At a robot's wrist a fork swings on the tip of the forearm. On each side a cap joins the fork to the pivot's shaft and holds the bearing. Measured outward from the mid-plane:

- ball bearing, bore 20 mm, with its outer face at 28 mm; the inner ring is 27 mm across, and only this ring may be touched;
- fork ear from 33 to 42 mm, aluminium, bored 26 mm;
- shaft of 20 mm, ending at 38 mm, with an M8 thread in its end;
- a shim ring of about 1 mm on the shaft's end, which sets how hard the bearing is pressed.

The pivot carries up to 1 kN a side, and the fork swings with every stroke of the arm. Paint mist and wiping with water are normal. A year's robots take 240.

One turned piece does three jobs. Its 26 mm sleeve fills the ear's bore, takes the shaft's end in a 20.02 mm bore, and reaches in 14 mm to press on the bearing. At 26 mm the sleeve stays inside the inner ring's 27, so it cannot rub on the outer ring.

The cap's floor lies 39 mm from the mid-plane, 1 mm beyond the shaft. The M8 screw pulls floor, shim and shaft together, and the shim decides how far the sleeve pushes the ring.

The sleeve's wall is only 3 mm, so it is C45 steel, zinc-plated against the wet. On the aluminium ear the load is light: 1,000 / (26 × 9) = 4.3 MPa. A flange 64 mm across and 4 mm thick lies on the ear. Sleeve and bore are turned in one chucking, which keeps shaft and ear in line.

The model, in OpenSCAD:

```openscad
// Wrist cap.

$fn = 96;

WRIST_PIVOT = [20, 42, 12, 16, 26, 0];
WRIST_CAP = [64, 4];
CAP_FLOOR = 3;
CLEVIS_EARS = [33, 42];
CLEAR = 9;

// A cap on a fork: its sleeve sits in the ear, carries the shaft and preloads the bearing; z = 0 at the ear.
module pivot_cap(pivot, face, size, clear) {
    bore = pivot[0] / 2 + 0.01;
    width = pivot[2];
    station = pivot[3];
    sleeve = pivot[4] / 2;
    end = station + width - face;
    hole = clear / 2;
    rim = size[0] / 2;
    top = size[1];

    rotate_extrude()
        polygon([
            [bore, end + 0.5], [bore + 0.5, end],
            [sleeve - 0.5, end], [sleeve, end + 0.5],
            [sleeve, 0],
            [rim, 0],
            [rim, top - 1.5], [rim - 1.5, top],
            [hole, top],
            [hole, -CAP_FLOOR],
            [bore, -CAP_FLOOR]
        ]);
}

pivot_cap(WRIST_PIVOT, CLEVIS_EARS[1], WRIST_CAP, CLEAR);
```
